The wall of a vacuum capacitor is a ceramic tube between two metal cups. A thin intermediate piece goes into each of the two joints.

- Cup rim: 60 mm outside, 57 mm inside, lapped flat.
- Ceramic end: ground and metallised, flat between 56 and 62 mm diameter, chamfered beyond.
- The joint is made in a furnace at about 800 °C and must then hold high vacuum for life.
- Air pressure presses the joint together with about 300 N.
- The inner edge lies in an electric field: nothing may project inwards from the cup's wall.
- Leave room for a visible fillet of filler outside the cup.
- Quantity: 6,000 a year, two per capacitor.

A flat washer is enough, stamped from oxygen-free copper sheet. That material is clean in vacuum, and soft enough to bed between a lapped rim and a ground ceramic face.

The bore is 57 mm, flush with the inside of the cup, so no lip stands in the field. The outside is 61 mm, which gives a ledge 0.5 mm wide round the cup where the filler can form its fillet. Both diameters stay 0.5 mm inside the edges of the ceramic's flat, so the ring never bears on a chamfer.

At 0.3 mm thick it adds little to the stack's height. The 300 N spread over its contact with the cup rim, about 276 mm², is only 1.1 MPa.

CAD program (FreeCAD, mm):

```python
"""Braze ring."""

import FreeCAD as App
import Part
from FreeCAD import Vector

WALL = 1.5
CUP_D = 60
RING_D, RING_BORE, RING_T = 61, CUP_D - 2 * WALL, 0.3  # soft copper between cup and ceramic, brazed on both faces


def rod(d, z0, z1):
    """A cylinder on the axis, from z0 up to z1."""
    return Part.makeCylinder(d / 2, z1 - z0, Vector(0, 0, z0))


d = RING_D
bore = RING_BORE
h = RING_T

body = rod(d, 0, h).cut(rod(bore, -1, h + 1))

result = body
Part.show(result)
```
